A drone's arm leads pass through an 18 mm hole in an aluminium wall 5 mm thick, and the hole's edges would cut them. I need something that protects them.

Two power leads of 3.4 mm and a signal lead of 1.6 mm run through as a 7 mm bundle; some arms add a 1.4 mm aerial lead. They enter from the hub side and slide by up to 40 mm each time the arm is folded. On the other side the arm's root presses flat against the wall in flight with up to 1.2 kN, so nothing may stand proud of that face. The hub side is free. It must stay put under vibration, from -10 to 40 °C. We need 300 a year.

The leads need a smooth plastic mouth, and the arm needs bare metal to bear on. A flanged sleeve gives both. It is sintered in PA12, which wears well against cable insulation and needs no mould for so small a ring.

The spigot is 17.6 mm across, which leaves 0.2 mm all round for glue in the 18 mm hole. It is 4.8 mm long in a 5 mm wall, so its end stays 0.2 mm below the face that takes the arm's load. The flange, 20.6 across and 1.2 thick, sits on the hub side, sets the depth and covers the hole's edge there.

The wall is 1 mm, so the bore is 15.6 mm, more than twice the bundle. A 0.6 mm chamfer breaks the flange's inner edge, over which the leads slide as the arm folds. The spigot's tip has a small outside lead-in to start it in the hole. The leads slide over its inner edge too, on their way down into the folded arm, and a square edge would scrape them there. So this edge has a 0.4 mm chamfer, which leaves 0.4 mm of the tip's 0.8 mm face.

The part in build123d (millimetres):

```python
"""Block liner."""

from functools import cache
from build123d import *

PRINT_PLAY = 0.4  # of a sintered piece in its hole, on the diameter: it slides in as printed, and leaves room for glue
BLOCK_BACK = -19
BLOCK_STOP = -14
BLOCK_WAY = (16.5, 18)


def half_section(points):
    """The face that a round piece is revolved from, through points (radius, z)."""
    return Face(Wire.make_polygon([(r, 0, z) for r, z in points]))


@cache
def make_liner(d, length):
    """Keeps the leads off the edges of a metal hole. They slide over both ends of its bore, which are chamfered."""
    r = (d - PRINT_PLAY) / 2
    with BuildPart() as liner:
        revolve(half_section([(r - 1, 0.4 - length), (r - 0.6, -length), (r - 0.2, -length), (r, 0.4 - length), (r, 0), (r + 1.5, 0), (r + 1.5, 1.2), (r - 0.4, 1.2), (r - 1, 0.6)]), Axis.Z)
    return liner.part


BLOCK_LINER = (BLOCK_WAY[1], BLOCK_STOP - BLOCK_BACK - 0.2)

result = make_liner(*BLOCK_LINER)
```
